An upright aluminium tube, 22 mm outside with 2 mm walls, carries a spray head at the tail of an orchard robot, and a slanted strut steadies it. This part joins the two. From the tube's axis, the strut's 9 mm bolt hole lies 52 mm outboard, and the strut's near face 18 mm behind. The strut is 12 mm thick and 28 wide, and drops outward at 63° from level. When a branch pushes the head with 50 N, the strut loads the joint with about 250 N level and 500 N along the tube. The height is set at assembly. Left and right sides are mirrored, and twenty are needed a year.

One plate serves both sides if nothing on it is handed. It is laser-cut from 20 mm S235, 92 × 36 mm, with a closed 22.25 mm bore that slides down over the tube. A laser's cut through plate this thick strays and tapers by a few tenths of a millimetre, too much for 0.25 mm of play, so the bore is cut at 20 mm and then bored to size. The M8 thread for the strut runs right through the 36 mm width, so the piece can be turned round for the other side. A 20 mm screw through the 12 mm strut engages 8 mm of it.

The plate's thickness leaves 6 mm of metal above and below that thread. An M6 set screw enters from the short end through 12 mm of metal and fixes the height without a split or a second bolt. It alone resists the 500 N along a thin-walled tube, so its grip must be tested.

CAD program (CadQuery, mm):

```python
"""Stalk clamp."""

import cadquery as cq

STALK_AT = (200, -342)
STALK_D = 22
STRUT_TOP = (252, 605)
CLAMP_W = 36
CLAMP_T = 20

reach = STRUT_TOP[0] - STALK_AT[0]

strut_hole = (
    cq.Workplane("XZ", origin=(reach, CLAMP_W / 2, CLAMP_T / 2))
    .circle(8 / 2)
    .extrude(CLAMP_W)
)
screw_hole = (
    cq.Workplane("YZ", origin=(-23, 0, CLAMP_T / 2))
    .circle(6 / 2)
    .extrude(14)
)

clamp = (
    cq.Workplane("XY")
    .center(reach / 2 - 3, 0)
    .rect(reach + 40, CLAMP_W)
    .extrude(CLAMP_T)
    .edges("|Z")
    .fillet(8)
    .cut(cq.Workplane("XY").circle((STALK_D + 0.25) / 2).extrude(CLAMP_T))
    .cut(strut_hole)
    .cut(screw_hole)
)

result = clamp
```
